This part stands on the cell's riser and carries the whole turning arm. Zero is the floor on the swing axis, x forward.

- Floor: four M16 anchors on a 335 mm square; 12 mm pins at x = ±128, y = 167.5.
- Swing reducer: fixed face at z = 90, register 160 mm, nine M12 on a 122 mm circle, 10 mm pin at 180° on that circle. Its turning case is 199 mm across from z = 96 to 122 and 250 mm from there to 142; the heads of its screws, under the wide part, reach down to z = 112.
- A 56 mm cable tube on the axis.
- A 28 mm stop pin at radius 157, on the +y side, struck at z = 149 with up to 32 kN. The dog that strikes it sweeps out to radius 173.
- Rear: connector plate at x = -309, needing a 210 × 94 mm opening centred on z = 84.
- Battery box and zero mark on top of the rear, at z = 149.

Peak loads are 2,450 N m of swing and 3.2 kN m of tilt. Reducer grease must drain. We need 300 a year.

The cables must get from the rear plate to the centre, under a reducer that needs a stiff seat. Grey iron, sand-cast round one core, gives both: the core forms the rear box, a 144 × 35 mm way through the drum's wall, and the room under the deck.

The drum is 388 mm across, with walls of at least 10 mm. Its well clears the dog by at least 6 mm. The deck is 20 mm thick under the M12 heads, which bear on a milled face below.

The stop pin's socket is 36 mm deep and joins the drum's wall, which backs it up; an M6 screw from outside holds the pin. The grease way leaves midway between two carrier bolts, 10 mm from their holes.

The foot bears on four corner pads, with 5 mm of relief between them, so the load goes down at the anchors. Tilt toward one corner pulls the opposite anchor with 3,200 / (0.335 × √2) = 6.8 kN. Seats, pads and threads are machined after casting.

The part in FreeCAD (millimetres):

```python
"""Pedestal."""

import math
import FreeCAD as App
import Part
from FreeCAD import Vector

DRAFT = 1
PLATE, PLATE_TOP, PLATE_CROWN, PLATE_RELIEF, FOOT, ANCHOR_PITCH = 375, 22, 4, 5, 85, 335
DRUM_D, DRUM_TOP, DRUM_WALL = 388, 162, 12
BOX_REAR, BOX_WIDTH, BOX_BOTTOM, BOX_TOP, BOX_WALL = -309, 240, 19, 148, 9
DECK_BOTTOM, DECK_TOP, DECK_PAD_D = 70, 86, 190
STOP_R = 157
STOP_D = 28
STOP_FOOT = 108
STOP_DEPTH = 36
STOP_FLOOR = 8
STOP_ANGLE, STOP_GROOVE = 90, (78, 8, 25)  # on the far side; start, width and diameter of the groove for its set screw
DRAIN_ANGLE, DRAIN_Z, DRAIN_R, DRAIN_STEP_R = 60, 81, 34, 93  # stepped grease way from the foot of reducer 1, between two carrier bolts, to the drum's far side
TRAY = [(-310, -118), (-224, -118), (-248, 30), (-310, 30)]  # plan of the open battery box
TRAY_FLOOR = 149
BATTERY_AT, BATTERY_LUGS, BATTERY_LEAD_AT = (-278, -62), 76, (-278, 8)
MARK_AT = (-219, 0)
PANEL_GASKET = 0.8
PANEL_Z = 84
PANEL_OPENING = (105, 47)
CABLE_WAY = (-72, 72, BOX_BOTTOM + BOX_WALL + 1, DECK_BOTTOM - 6)  # through the drum's wall
SETTING_PIN = 8

# hollow cycloidal reducer of size 100C, 980 Nm
RV_1_SPIGOT, RV_1_OUTPUT, RV_1_OUTPUT_D = 199, 52, 160
RV_1_OUTPUT_BOLTS = (122, 9, 12)  # circle, number, thread
RV_1_SEAT = 142
PILOT_DEPTH = 4
PITCH = {3: 0.5, 4: 0.7, 5: 0.8, 6: 1, 8: 1.25, 10: 1.5, 12: 1.75, 16: 2}
CLEARANCE = {3: 3.4, 4: 4.5, 5: 5.5, 6: 6.6, 8: 9, 10: 11, 12: 13.5}
DRILL_POINT, JIG_POINT = 140, 118
TIGHT = 0.02
BACK = (-1, 0, 0)
UP = (0, 0, 1)
DOWN = (0, 0, -1)


def plan(z, angle=0):
    return App.Placement(Vector(0, 0, z), App.Rotation(Vector(0, 0, 1), angle))


def side(y):
    """Sketch plane across y: x and z, looking from the near side."""
    return App.Placement(Vector(0, y, 0), App.Rotation(Vector(1, 0, 0), 90))


def end(x):
    """Sketch plane across x: y and z."""
    return App.Placement(Vector(x, 0, 0), App.Rotation(Vector(0, 1, 0), Vector(0, 0, 1), Vector(1, 0, 0)))


def facing(at, way):
    """The placement at a point that turns z to way."""
    return App.Placement(Vector(*at), App.Rotation(Vector(0, 0, 1), Vector(*way)))


def polar(r, angle):
    return r * math.cos(math.radians(angle)), r * math.sin(math.radians(angle))


def corners(width, height):
    return [(i * width / 2, j * height / 2) for i, j in ((1, 1), (-1, 1), (-1, -1), (1, -1))]


def outline(points, inset=0, z=0):
    """An anticlockwise polygon through (u, v) or (u, v, corner radius), drawn smaller by inset."""
    runs = []
    for (u, v, *radius), before, after in zip(points, points[-1:] + points[:-1], points[1:] + points[:1]):
        corner = Vector(u, v, z)
        a = (Vector(before[0], before[1], z) - corner).normalize()
        b = (Vector(after[0], after[1], z) - corner).normalize()
        half = a.getAngle(b) / 2
        bisector = (a + b).normalize()
        turn = 1 if a.cross(b).z < 0 else -1  # -1 in a hollow corner
        corner = corner + bisector * (turn * inset / math.sin(half))
        if radius:
            r = radius[0] - turn * inset
            reach = r / math.tan(half)
            runs.append((corner + a * reach, corner + bisector * (r / math.sin(half) - r), corner + b * reach))
        else:
            runs.append((corner,))
    edges = []
    for run, onward in zip(runs, runs[1:] + runs[:1]):
        if len(run) == 3:
            edges.append(Part.Arc(*run).toShape())
        edges.append(Part.LineSegment(run[-1], onward[0]).toShape())
    return Part.Wire(edges)


def oblong(u0, u1, v0, v1, radius):
    return [(u0, v0, radius), (u1, v0, radius), (u1, v1, radius), (u0, v1, radius)]


def square(size, radius, at=(0, 0)):
    return oblong(at[0] - size / 2, at[0] + size / 2, at[1] - size / 2, at[1] + size / 2, radius)


def oval(u0, u1, radius, z):
    return Part.Wire([
        Part.LineSegment(Vector(u0, -radius, z), Vector(u1, -radius, z)).toShape(),
        Part.Arc(Vector(u1, -radius, z), Vector(u1 + radius, 0, z), Vector(u1, radius, z)).toShape(),
        Part.LineSegment(Vector(u1, radius, z), Vector(u0, radius, z)).toShape(),
        Part.Arc(Vector(u0, radius, z), Vector(u0 - radius, 0, z), Vector(u0, -radius, z)).toShape()])


def prism(points, place, height, draft=0, edge=0):
    """An outline extruded from a plane (against its normal if height is negative), with draft and a rounded far edge."""
    if draft:
        inset = abs(height) * math.tan(math.radians(draft))
        lump = Part.makeLoft([outline(points), outline(points, inset, height)], True, True)
    else:
        lump = Part.Face(outline(points)).extrude(Vector(0, 0, height))
    if edge:
        lump = lump.makeFillet(edge, [e for e in lump.Edges if abs(e.CenterOfMass.z - height) < 1e-4])
    return lump.transformed(place.toMatrix())


def drum(height):
    """The drum's drafted disc, up or down from the parting plane."""
    r, way = DRUM_D / 2, 1 if height > 0 else -1
    return Part.makeCone(r, r - abs(height) * math.tan(math.radians(DRAFT)), abs(height), Vector(0, 0, PLATE_TOP), Vector(0, 0, way))


def revolved(profile):
    """Revolves (r, z) or (r, z, corner radius) about z."""
    face = Part.Face(outline(profile))
    face.rotate(Vector(0, 0, 0), Vector(1, 0, 0), 90)
    return face.revolve(Vector(0, 0, 0), Vector(0, 0, 1), 360)


def blend(d, at, radius):
    """The fillet round the foot of an upright boss of diameter d."""
    foot = d / 2 + radius + 0.5
    ring = revolved([(0, -1), (foot, -1), (foot, 0), (d / 2, 0, radius), (d / 2, radius + 0.5), (0, radius + 0.5)])
    return ring.translated(Vector(*at))


def holes(at, way, kind, d, depth, through=False, over=0, jig=False):
    """Tools for like holes. kind: drill, ream or tap; over: metal above the mouth; jig: made with a twist drill in a jig."""
    worked = depth + through * (2 * PITCH[d] + 0.2 if kind == "tap" else 1)  # how deep the last tool cuts at its full diameter
    bore, full = d, worked  # diameter and full depth of the drilled hole
    if kind == "tap":
        bore, full = round(d - PITCH[d], 1), worked + 2 * PITCH[d]
    elif kind == "ream":
        bore, full = round(d - 0.3, 1), worked + 1
    shank = [(d / 2, -worked), (bore / 2, -worked)] if bore < d else []
    point = full + bore / 2 / math.tan(math.radians((JIG_POINT if jig else DRILL_POINT) / 2))
    tool = revolved([(0, over + 1), (d / 2, over + 1), *shank, (bore / 2, -full), (0, -point)])
    return [tool.transformed(facing(p, way).toMatrix()) for p in at]


def seat(at, way, d, depth, lead=0, over=0):
    """The tool for a round seat, from its mouth inward. lead: the chamfer at the mouth; over: metal above the mouth."""
    r = d / 2
    mouth = [(r + lead, 0), (r, -lead)] if lead else [(r, over)]
    tool = revolved([(0, over), *mouth, (r, -depth), (0, -depth)])
    return tool.transformed(facing(at, way).toMatrix())


CARRIER_1_Z = RV_1_SEAT - RV_1_OUTPUT
DECK_PAD_TOP = CARRIER_1_Z + PILOT_DEPTH
TUBE_1_SEAT_D = 56
ANCHORS = corners(ANCHOR_PITCH, ANCHOR_PITCH)
PANEL_SCREWS = [(y, PANEL_Z + z) for y in (-100, 0, 100) for z in (-56, 56)]
BATTERY_SCREWS = [(BATTERY_AT[0], BATTERY_AT[1] + k * BATTERY_LUGS / 2) for k in (-1, 1)]
MARK_SCREWS = [(MARK_AT[0], MARK_AT[1] + y) for y in (-12, 12)]


def panel_opening(wider=0, higher=0, radius=8):
    y, z = PANEL_OPENING[0] + wider, PANEL_OPENING[1] + higher
    return oblong(-y, y, PANEL_Z - z, PANEL_Z + z, radius)


STOP_BOTTOM = STOP_FOOT - STOP_DEPTH
STOP_AT = polar(STOP_R, STOP_ANGLE)
DRAIN_MOUTH_R = DRUM_D / 2 - 1


def pedestal_body():
    half = BOX_WIDTH / 2 + 1
    box = [(BOX_REAR - 10, -half), (-152, -half, 34), (-120, -half - 24), (-120, half + 24), (-152, half, 34), (BOX_REAR - 10, half)]
    foot = blend(DRUM_D - 0.6, (0, 0, PLATE_TOP + PLATE_CROWN), 5)
    foot = foot.common(prism(square(PLATE - 7, 15), plan(PLATE_TOP + PLATE_CROWN - 1), 10, 4 * DRAFT))

    body = prism(box, plan(PLATE_TOP), BOX_TOP - PLATE_TOP, DRAFT, 2)
    body = body.fuse(prism(box, plan(PLATE_TOP), BOX_BOTTOM - PLATE_TOP, DRAFT))
    body = body.cut(Part.makeBox(20, 400, 200, Vector(BOX_REAR - 20, -200, 0)))
    lumps = [
        drum(DRUM_TOP - PLATE_TOP),
        drum(PLATE_RELIEF - PLATE_TOP),
        prism(square(PLATE, 18), plan(PLATE_TOP), PLATE_RELIEF - PLATE_TOP, DRAFT),
        prism(square(PLATE, 18), plan(PLATE_TOP), PLATE_CROWN, DRAFT, 3),
        foot]
    for centre in corners(PLATE - FOOT - 1, PLATE - FOOT - 1):
        lumps.append(prism(square(FOOT, 17, centre), plan(PLATE_RELIEF), -PLATE_RELIEF, 3 * DRAFT))
    tray = Part.Face(outline([(u, v, 8) for u, v in TRAY], 4, BOX_TOP - 1))
    lumps.append(tray.extrude(Vector(0, 0, TRAY_FLOOR - BOX_TOP + 1)))
    lumps.append(prism(oblong(MARK_AT[0] - 14, MARK_AT[0] + 14, -21, 21, 3), plan(BOX_TOP - 1), TRAY_FLOOR - BOX_TOP + 1))
    for lump in lumps:
        body = body.fuse(lump)
    body = body.removeSplitter()

    inner = DRUM_D / 2 - DRUM_WALL  # the well that holds reducer 1
    body = body.cut(revolved([(0, DRUM_TOP + 1), (inner - 2, DRUM_TOP + 1), (inner - 5, DECK_TOP, 8), (DECK_PAD_D / 2 + 2, DECK_TOP, 3),
                              (DECK_PAD_D / 2, DECK_PAD_TOP), (0, DECK_PAD_TOP)]))
    body = body.fuse(prism(oblong(RV_1_SPIGOT / 2 + 6, inner + 4, -45, 45, 10), plan(DECK_TOP - 1, STOP_ANGLE),
                           STOP_FOOT - DECK_TOP + 1, 2 * DRAFT, 3))  # socket of the stop pin
    body = body.fuse(prism(oblong(DECK_PAD_D / 2 - 4, inner + 2, -15, 15, 3), plan(DECK_TOP - 1, DRAIN_ANGLE),
                           DECK_PAD_TOP - DECK_TOP + 0.5, 10))  # rib over the grease way
    return body.removeSplitter()


def pedestal_room():
    """The cable way from the connector plate to the space under the deck."""
    inner, half = DRUM_D / 2 - DRUM_WALL, BOX_WIDTH / 2 - BOX_WALL
    box = prism(oblong(-half, half, BOX_BOTTOM + BOX_WALL, BOX_TOP - BOX_WALL, 8), end(BOX_REAR + 20), 150)
    box = box.fuse(prism(panel_opening(), end(BOX_REAR - 10), 31))
    box = box.cut(Part.makeCylinder(DRUM_D / 2 - 2, DRUM_TOP))

    room = revolved([(0, -5), (inner - 16, -5), (inner - 16, 14, 4), (inner, 24, 6), (inner, DECK_BOTTOM, 8), (90, DECK_BOTTOM, 3),
                     (80, DECK_BOTTOM - 2), (0, DECK_BOTTOM - 2)])
    for angle in range(45, 360, 90):
        room = room.cut(prism([(100, DECK_BOTTOM + 1), (inner + 1, 16), (inner + 1, DECK_BOTTOM + 1)], plan(0, angle) * side(5), 10))
    top, bottom = DECK_BOTTOM + 1, STOP_BOTTOM - STOP_FLOOR
    socket = Part.makeLoft([oval(STOP_R, inner, 26, top),
                            oval(STOP_R, inner, 26 - (top - bottom) * math.tan(math.radians(10)), bottom)], True, True)
    room = room.cut(socket.transformed(plan(0, STOP_ANGLE).toMatrix()))
    room = room.fuse(prism(oblong(*CABLE_WAY, 8), end(-215), 70))
    return room.fuse(box).removeSplitter()


seats = [
    seat((0, 0, DECK_BOTTOM - 2), DOWN, 146, 2, over=1),  # seat of the carrier bolts
    seat((0, 0, DECK_PAD_TOP), UP, RV_1_OUTPUT_D, PILOT_DEPTH, 0.5),  # carrier seat
    seat((0, 0, CARRIER_1_Z), UP, TUBE_1_SEAT_D, CARRIER_1_Z - DECK_BOTTOM + 1, 0.5),  # cable tube
    *[seat((x, y, PLATE_TOP), UP, 36, 2, over=PLATE_CROWN + 1) for x, y in ANCHORS],  # anchor spot faces
    seat((*STOP_AT, STOP_FOOT), UP, STOP_D, STOP_DEPTH, 1),  # stop pin
    prism(panel_opening(6, 5, 11), end(BOX_REAR + PANEL_GASKET), -PANEL_GASKET)]  # gasket recess, inside the screws, so that the plate bears on iron

pcd, count, thread = RV_1_OUTPUT_BOLTS
drilled = [
    # carrier bolts
    *holes([(*polar(pcd / 2, 360 * k / count), DECK_BOTTOM) for k in range(count)], DOWN, "drill", CLEARANCE[thread],
           CARRIER_1_Z - DECK_BOTTOM + PILOT_DEPTH, True),
    # socket vent
    *holes([(*STOP_AT, STOP_BOTTOM - STOP_FLOOR)], DOWN, "drill", 6, STOP_FLOOR, True),
    # anchors, M16
    *holes([(x, y, 0) for x, y in ANCHORS], DOWN, "drill", 18, PLATE_TOP + 2, True),
    # floor dowels
    *holes([(x, ANCHOR_PITCH / 2, 0) for x in (-128, 128)], DOWN, "ream", 12, 14),
    # carrier dowel, opposite x, between two bolts
    *holes([(-pcd / 2, 0, CARRIER_1_Z)], UP, "ream", 10 - TIGHT, 12),
    # battery lead
    *holes([(*BATTERY_LEAD_AT, TRAY_FLOOR)], UP, "drill", 12, 11, True),
    # grease way
    *holes([(*polar(DRAIN_R, DRAIN_ANGLE), CARRIER_1_Z)], UP, "drill", 6, CARRIER_1_Z - DRAIN_Z),
    # zero mark dowel
    *holes([(*MARK_AT, TRAY_FLOOR)], UP, "ream", SETTING_PIN - TIGHT, 10, True),
    # battery box
    *holes([(x, y, TRAY_FLOOR) for x, y in BATTERY_SCREWS], UP, "tap", 5, 11, True),
    # zero mark
    *holes([(x, y, TRAY_FLOOR) for x, y in MARK_SCREWS], UP, "tap", 5, 11, True),
    # connector plate
    *holes([(BOX_REAR, y, z) for y, z in PANEL_SCREWS], BACK, "tap", 5, 12)]

drain_way = (*polar(1, DRAIN_ANGLE), 0)
cross_drilled = [
    # grease way
    *holes([(*polar(DRAIN_MOUTH_R, DRAIN_ANGLE), DRAIN_Z)], drain_way, "drill", 16 - PITCH[16], DRAIN_MOUTH_R - DRAIN_STEP_R, jig=True),
    *holes([(*polar(DRAIN_STEP_R, DRAIN_ANGLE), DRAIN_Z)], drain_way, "drill", 8, DRAIN_STEP_R - DRAIN_R, jig=True),
    # thread of the grease plug
    seat((*polar(DRAIN_MOUTH_R, DRAIN_ANGLE), DRAIN_Z), drain_way, 16, 20, over=2),
    # stop screw
    *holes([(*polar(DRAIN_MOUTH_R, STOP_ANGLE), STOP_GROOVE[0] + STOP_GROOVE[1] / 2)], (*polar(1, STOP_ANGLE), 0), "tap", 6,
           DRAIN_MOUTH_R - STOP_R - STOP_D / 2, True, over=1, jig=True)]

part = pedestal_body().cut(pedestal_room())
part = part.cut(seats)
part = part.cut(drilled)
for tool in cross_drilled:
    part = part.cut(tool)

result = part
Part.show(result)
```
